A 96-well sample plate in our DNA analyser needs a lid that stops evaporation but lets electrodes through. Four electrodes at a time, 0.9 mm in diameter and 9 mm apart, enter from above, stay in the wells, and withdraw. The lid should wipe them on the way out and close again.

Datum is the plate's top face. The wells lie in 8 rows of 12 at 9 mm pitch, with mouths of 5.5 mm. The face is 123 x 81 mm with one corner cut by 6 mm, and the lid must stay within it. A stiff cover is clipped 1.5 mm above the datum and holds the lid down; it has a 5 mm hole over each well.

The electrodes may arrive slightly off centre and must not be bent. Users fit the lid by hand, and it should not matter which way round. It is replaced when worn. First equipment needs 500 a year, at room temperature.

The lid must open for an electrode and spring shut, 96 times over, so it is one sheet of silicone pressed in a mould.

The sheet is 116 x 78 mm and 1.5 mm thick, which fills the space under the cover. Its 4 mm corner radii keep it inside the plate's cut corner whichever way it is turned.

Under each well position a plug reaches 2 mm into the mouth. It tapers from 5.5 to 5.1 mm, so all 96 start easily and then fit closely.

Above, a funnel narrows from 4.2 to 3 mm. It catches an electrode that arrives up to 1.6 mm off centre and brings it to within 1.05 mm. At its bottom is a membrane only 0.5 mm thick with a 2.8 mm slit. Being thin, it gives way to a 0.9 mm electrode, wipes it, and closes behind it. An electrode more than 0.45 mm to the side of the slit lands on one lip and has to push that down first; whether it does so without bending must be tried on a one-well sample, at 1.05 mm, before the full mould is made. The plug is hollow below the membrane, 3 mm wide, so the lips have room to bend.

The slits are left out of the mould, and so out of the program. Moulded even 0.1 mm wide, they would stand open and let the wells dry. The sheet is moulded with whole membranes, and each slit is cut afterwards, through the middle of its membrane and along the sheet's length, with a thin blade that takes no silicone away.

CAD program (build123d, mm):

```python
"""Plate septum."""

from math import dist, radians, tan
from build123d import *

X, Y, Z = Vector(1, 0, 0), Vector(0, 1, 0), Vector(0, 0, 1)
CUT = Mode.SUBTRACT
HERE = [Location()]


def span(size, middle=0):
    return middle - size / 2, middle + size / 2


WELL_PITCH = 9
MAT = 1.5
WELLS = list(GridLocations(WELL_PITCH, WELL_PITCH, 12, 8))


def outline(points, grow=0):
    """A closed sketch; a third number rounds that corner."""
    with BuildSketch() as sketch:
        Polygon(*[p[:2] for p in points], align=None)
        for radius in {r for p in points for r in p[2:] if r}:
            fillet([v for v in sketch.vertices() for p in points if p[2:] == (radius,) and dist(p[:2], (v.X, v.Y)) < 1e-4], radius)
        if grow:
            offset(amount=grow, kind=Kind.INTERSECTION)
    return sketch.face()


def rect(us, vs, radius=0):
    (u0, u1), (v0, v1) = sorted(us), sorted(vs)
    return [(u0, v0, radius), (u1, v0, radius), (u1, v1, radius), (u0, v1, radius)]


def prism(axis, points, start, end, mode=Mode.ADD, taper=0, grow=0, radii=(0, 0)):
    """Extrudes an outline along x (y, z), y (x, z) or z (x, y); it narrows by the taper on the way, and the radii round its start and its end."""
    plane, way = {"x": (Plane.YZ, X), "y": (Plane.XZ, Y), "z": (Plane.XY, Z)}[axis]
    way, face = way * (1 if end > start else -1), Pos(way * start) * (plane * outline(points, grow))
    body = Solid.extrude(face, way * abs(end - start))
    if taper:
        body = body.draft(body.faces().sort_by(Axis((0, 0, 0), way))[1:-1], Plane(face.center(), z_dir=way), taper)
    for k, radius in zip((0, -1), radii):
        if radius:
            body = body.fillet(radius, body.faces().sort_by(Axis((0, 0, 0), way))[k].edges())
    add(body, mode=mode)


def rounds(places, d, zs, mode=Mode.ADD, taper=0):
    """A cylinder between two heights at each place; with a taper, d is its size at the top."""
    height = abs(zs[1] - zs[0])
    with Locations(*[p * Pos(0, 0, sum(zs) / 2) for p in places]):
        if taper:
            Cone(d / 2 + height * tan(radians(taper)), d / 2, height, mode=mode)
        else:
            Cylinder(d / 2, height, mode=mode)


def holes(places, d, depth):
    rounds(places, d, (-depth, 0), CUT)


def turned(*profile, places=HERE, mode=Mode.ADD):
    """Revolves a closed profile of (diameter, z)."""
    body = Solid.revolve(Plane.XZ * outline([(d / 2, *rest) for d, *rest in profile]), 360, Axis.Z)
    add([at * body for at in places], mode=mode)


def funnels(places, top):  # each leads an electrode to a membrane, which wipes it and shuts behind it; a blade slits it after moulding, 2.8 mm along x
    turned((0, 0.5), (3, 0.5), (4.2, top), (0, top), places=places, mode=CUT)
    holes(places, 3, 2)


with BuildPart() as p:
    prism("z", rect(span(116), span(78), 4), 0, MAT)
    rounds(WELLS, 5.5, (-2, 0), taper=-6)
    funnels(WELLS, MAT)

result = p.part
```
